- Spreads the pull of a leg strap over the front of the shin, in an exerciser that moves the ankle.
- The strap is 38 mm webbing. As worn, its centre line runs flat for 30 mm in the middle, then bends back on a 35 mm radius at each side.
- A fabric sleeve on the pad's outer face holds it on the strap.
- A tape 6 mm wide is sewn round its edge, 1 mm thick on the outer face.
- The leg pushes forward with up to 270 N when the motor starts.
- Worn on bare skin for half an hour at a time, then cleaned for the next patient.
- Each machine has two, so 4,000 a year.

Webbing alone would cut into the shin, where there is little flesh over the bone. The pad is 68 mm high against the strap's 38 mm, but it is too soft to carry the pull out to its upper and lower edges. Through its 5 mm the pull spreads by about 5 mm above and below the strap, to 48 mm, which brings the pressure down by only about a fifth. As worn it covers about 99 mm across the leg, so 270 N comes to 0.06 N/mm². The rest of the height keeps the webbing's edges off the skin.

I die-cut it from a laminate of foam between two cloths, 5 mm thick. That is soft enough to take the strap's curve without being formed. Laid flat it is about 129 mm long: the 30 mm middle, an arc of 62° on each side, and 16 mm of straight end, so the pad reaches past the strap's bend.

The corners have a 14 mm radius, so the edge tape can be sewn round in one run without folds, and no point digs in when the leg turns.

CAD program (FreeCAD, mm):

```python
"""Shin pad."""

from math import cos, radians, sin

import FreeCAD as App
import Part
from FreeCAD import Vector

CLOTH = 1.5  # thickness of the webbing with its hook or loop tape
BOW_FLAT = 15
LEG_BOW = 35
PAD_T = 5
PAD_SWEEP = 62
PAD_END = 16
PAD_CORNER = 14
SHIN_PAD_H = 68
BINDING_T = 1
PAD_FACE = -CLOTH / 2 - BINDING_T  # from the strap's centre line


def polar(radius, angle, centre):
    return centre + Vector(radius * cos(radians(angle)), radius * sin(radians(angle)), 0)


def trace(radius, centre):
    """The lines and arcs along one face of the pad, from its right end to its left end."""
    a, b, c = [polar(radius, 90 - f * PAD_SWEEP, centre) for f in (1, 0.5, 0)]
    end = polar(PAD_END, -PAD_SWEEP, a)
    left_end, left_a, left_b, left_c = [Vector(-p.x, p.y, p.z) for p in (end, a, b, c)]
    return [
        Part.LineSegment(end, a).toShape(),
        Part.Arc(a, b, c).toShape(),
        Part.LineSegment(c, left_c).toShape(),
        Part.Arc(left_c, left_b, left_a).toShape(),
        Part.LineSegment(left_a, left_end).toShape(),
    ], end, left_end


def band(thick, radius, centre):
    """The section of a strip whose centre line bends at this radius."""
    inner, inner_start, inner_end = trace(radius - thick / 2, centre)
    outer, outer_start, outer_end = trace(radius + thick / 2, centre)
    return Part.Face(Part.Wire([
        *inner,
        Part.LineSegment(inner_end, outer_end).toShape(),
        *outer[::-1],
        Part.LineSegment(outer_start, inner_start).toShape(),
    ]))


bow = LEG_BOW
length = SHIN_PAD_H
face = PAD_FACE
thick = PAD_T

r = bow + face - thick / 2
cloth = band(thick, r, Vector(BOW_FLAT, -bow, -length / 2)).extrude(Vector(0, 0, length))
corners = [e for e in cloth.Edges if isinstance(e.Curve, Part.Line) and abs(e.Length - thick) < 0.01]
cloth = cloth.makeFillet(PAD_CORNER, corners)

result = cloth
Part.show(result)
```
